Please design the die for a sealed pocket dice game, 100,000 a year. It lies loose in a round tray with a flat floor 24 mm across and a 7 mm boss in the middle, so the track is 8.5 mm wide. A clear dome covers it, with 7.2 mm free above the tray's rim (6.8 when the tray floats forward) and about 10 mm above its floor. Ribs in tray and dome knock it over as the tray is twirled by hand.

It must be able to roll over anywhere, including on the rim, and show one to six clearly through the dome to players round a table. Opposite faces add up to seven. No number should be noticeably favoured, and the numbers must not wear off.

The height over the rim decides the size. A 5 mm cube with 0.4 mm edge rounding measures 5 × 1.414 − 0.33 = 6.7 mm across its edges, so it just rolls over even when the tray floats forward. A 5.5 mm cube would need 7.4 and jam.

It is solid red ABS, easy to see through the dome. The pips are sunk, 1 mm across and 0.35 deep, so the numbers cannot rub off. Left bare, they would be as red as the faces, and players round a table would have only faint shadows to read. So a thin coat of white toy-safe paint lines the pips, across their full 1 mm but below the face, where it does not wear; the faces are wiped clean while it is wet. The outer ones stand 1.35 mm off centre, which keeps them on the flat of each face. Six pips remove only about 0.8 mm³ more than one, out of 125, and the paint puts a little of that weight back, so the balance hardly shifts.

A plain two-part mould would need draft on the sides and could not free their pips. Four slides form the side faces instead, and all six stay square.

The model, in CadQuery:

```python
"""Die."""

import cadquery as cq

DIE, DIE_R, PIP_D, PIP_DEPTH, PIP_PITCH = 5, 0.4, 1, 0.35, 1.35


def pips(number):
    corners, p = [(1, 1), (-1, -1), (1, -1), (-1, 1), (1, 0), (-1, 0)], PIP_PITCH
    return [(u * p, v * p) for u, v in corners[:number // 2 * 2] + [(0, 0)] * (number % 2)]


def make_die():
    faces = {6: "XZ", 1: "ZX", 3: "XY", 4: "YX", 2: "YZ", 5: "ZY"}
    ball = (PIP_D ** 2 / 4 + PIP_DEPTH ** 2) / (2 * PIP_DEPTH)
    die = cq.Workplane("XY").box(DIE, DIE, DIE).edges().fillet(DIE_R)
    # Sunk pips, painted white below the face after moulding
    for number, plane in faces.items():
        die = die.cut(
            cq.Workplane(plane)
            .workplane(offset=DIE / 2 + ball - PIP_DEPTH)
            .pushPoints(pips(number))
            .sphere(ball, combine=False)
        )
    return die


result = make_die()
```
